Tyre for the wheels of a carriage that pulls itself along steel plate beside a fresh weld.

- It sits on an aluminium rim, 41 mm across and 20 mm wide, without flanges.
- The running diameter is 50 mm, since it sets the travel speed.
- It carries up to 105 N, and should grip dry steel with a friction of 0.42 or more.
- It must neither creep round the rim nor walk off it; the carriage runs slightly askew, which pushes the tyre sideways.
- The plate is warm and may be oily, with small beads of spatter.
- 1,600 a year.

Grip comes first, so it is rubber. Chloroprene stands warmth and some oil better than natural rubber does. Whether it reaches 0.42 on a shop's plate has to be tested.

A loose ring on a plain rim would walk off sideways, so the tyre is moulded straight onto the hub, which goes into the mould as an insert. Chloroprene doesn't hold on bare aluminium, so the rim is first blasted and coated with a rubber-to-metal bonding agent. The bond is lightly loaded, even where the tyre grips better than it must: at a friction of 1, 105 N at the tread is 105 × 25 / 20.5 = 128 N at the rim. Over π × 41 × 20 = 2,580 mm² that is 0.05 MPa.

The rubber is 4.5 mm thick all round, which follows from the two diameters. The outer edges have 1.5 mm radii, so they don't tear on spatter and the piece leaves the mould easily. This leaves 17 mm of flat tread.

The model, in CadQuery:

```python
"""Tyre, along z, measured from the middle of the axle: the rim begins at WHEEL_X."""

import cadquery as cq

WHEEL_D, WHEEL_WIDTH, RIM_D, WHEEL_X = 50, 20, 41, 69

result = (
    cq.Workplane("XY", origin=(0, 0, WHEEL_X))
    .circle(WHEEL_D / 2)
    .extrude(WHEEL_WIDTH)
    .edges("%CIRCLE")
    .fillet(1.5)
    .faces(">Z")
    .workplane(centerOption="CenterOfBoundBox")
    .hole(RIM_D)
)
```
